The stiff core of a rider's back pad fits inside a hoop of 38 mm tube. Take the middle of the top of the hoop's crossbar as datum. The tube's centreline rises 458 mm either side to a height of 71 mm, slopes in to 298 mm at a height of 261 mm, and runs level across; its bends have an 80 mm radius.

Behind the core are two 40 mm wide steel uprights, 201 mm either side, where M6 screws enter from the rear at heights of 63 and 179 mm. Foam is glued to its front. Coated cloth, 1 mm thick, wraps its edge and is glued behind. The rider pushes with 500 N, and the pad gets damp. 3,000 a year.

The core must be flat, take glue, hold screws and stand damp, so I use 12 mm birch plywood with weatherproof glue, cut and drilled on a router.

Its outline follows the hoop's opening, 2 mm inside the tube: 1 mm for the cloth and 1 mm of gap. That makes it 874 mm wide at the foot and 238 mm high. The upper corners have a 59 mm radius, concentric with the tube's bends, and the two lower ones 21 mm, so that the cloth can turn round them.

Pushed midway between the uprights, the board bends with 500 x 402/4 = 50 N·m; over 238 x 12²/6 mm³ that is 9 MPa, which is light for plywood. A push at one end is worse, as the board reaches 236 mm beyond the upright: 500 x 236 = 118 N·m, or 21 MPa. With its face grain running from side to side, birch plywood bears about 40 MPa dry and 30 MPa damp, so it holds.

Four 8 mm holes take M6 T-nuts from the front, so the screws pull their flanges into the wood. Recesses 20 mm wide and 1.5 mm deep sink the flanges below the foam.

The part in CadQuery (millimetres):

```python
"""Back board.

The origin is on its front face, 121 mm above the top of the crossbar; y points up and z to the front.
The hoop's heights count from its foot, 381 mm below the top of the crossbar.
"""

import cadquery as cq

RAIL_D, RAIL_R, RAIL_X, STAY_D = 38, 80, 458, 22
HOOP_H = 642
SHOULDER_H = 452
CROWN_X = 298
CROSSBAR_H = 370
STRAP_X = 201
SCREW_PITCH = 116
BACK_LOW, BACK_HIGH = CROSSBAR_H + STAY_D / 2, HOOP_H - RAIL_D / 2
BACK_MID = (BACK_LOW + BACK_HIGH) / 2
HOOP_PATH = [(-RAIL_X, 0), (-RAIL_X, SHOULDER_H), (-CROWN_X, HOOP_H), (CROWN_X, HOOP_H), (RAIL_X, SHOULDER_H), (RAIL_X, 0)]
CLOTH_T = 1
BOARD_T = 12
WRAP = 18
TNUT_D, TNUT_FLANGE, TNUT_SINK = 8, 20, 1.5
SIDES = (-1, 1)
PAD_SCREWS = [(s * STRAP_X, t * SCREW_PITCH / 2) for s in SIDES for t in SIDES]


def back_plan(inset):
    """The hoop's opening above the crossbar, less a gap of 1."""
    low = BACK_LOW - RAIL_D / 2
    outline = (
        cq.Workplane("XY")
        .polyline([(-x, max(z, low) - BACK_MID) for x, z in HOOP_PATH])
        .close()
        .offset2D(-RAIL_D / 2 - 1 - inset, "intersection")
    )
    return (
        cq.Sketch()
        .face(outline.val())
        .vertices("not <Y")
        .fillet(RAIL_R - RAIL_D / 2 - 1 - inset)
        .reset()
        .vertices("<Y")
        .fillet(WRAP + 4 - inset)
        .reset()
    )


result = (
    cq.Workplane("XY")
    .placeSketch(back_plan(CLOTH_T))
    .extrude(-BOARD_T)
    .pushPoints(PAD_SCREWS)
    .cboreHole(TNUT_D, TNUT_FLANGE, TNUT_SINK)
)
```
